Two coil sides lie one above the other in every slot of a motor stator, and they may belong to different phases. Something has to part them.

Requirements:
- Withstand the 600 V that can stand between phases, at about 120 °C.
- Lie across the slot at 55 mm from the motor's axis, where the lined slot is 4.7 mm wide and the walls lean outward by 5° each.
- Let no wire of 1.25 mm slip past its edges.
- Cover the 176 mm stack and a little of the straight coil ends, which run on for 3.5 mm each side.
- Go in endwise on the lower coil side, before the upper one is wound.
- Take as little of the slot's depth from the copper as is practical.
- 36 per motor, 216,000 a year.

A flat strip is enough, because the coil sides press on it from both faces and resin later fixes it. I cut it from 0.5 mm polyester film on a steel-rule die. At 600 V the film sees 1.2 kV/mm, which is well within its strength.

The strip is 4.2 mm wide in a 4.7 mm slot. That leaves about a quarter of a millimetre at each edge: free enough to slide in, yet far too narrow for a 1.25 mm wire. The length is 182 mm, 3 mm past the steel at each end and still on the straight part of the coils.

All four corners are cut off by 1 mm, so the leading end doesn't catch on the liner and the strip can go in either way round.

CAD program (build123d, mm):

```python
"""Layer separator. It parts the two coil sides in a slot, which may belong to different phases."""

from build123d import *

STACK_L = 176
LINER_OUT = 3
LAYER_R = 55
LAYER_GAP = 0.25
LAYER_W = 4.2
LAYER_CORNER = 1
ABOVE = (Align.CENTER, Align.CENTER, Align.MIN)

with BuildPart() as strip:
    with Locations((LAYER_R, 0, -LINER_OUT)):
        Box(2 * LAYER_GAP, LAYER_W, STACK_L + 2 * LINER_OUT, align=ABOVE)
    chamfer(strip.edges().filter_by(Axis.X), LAYER_CORNER)

result = strip.part
```
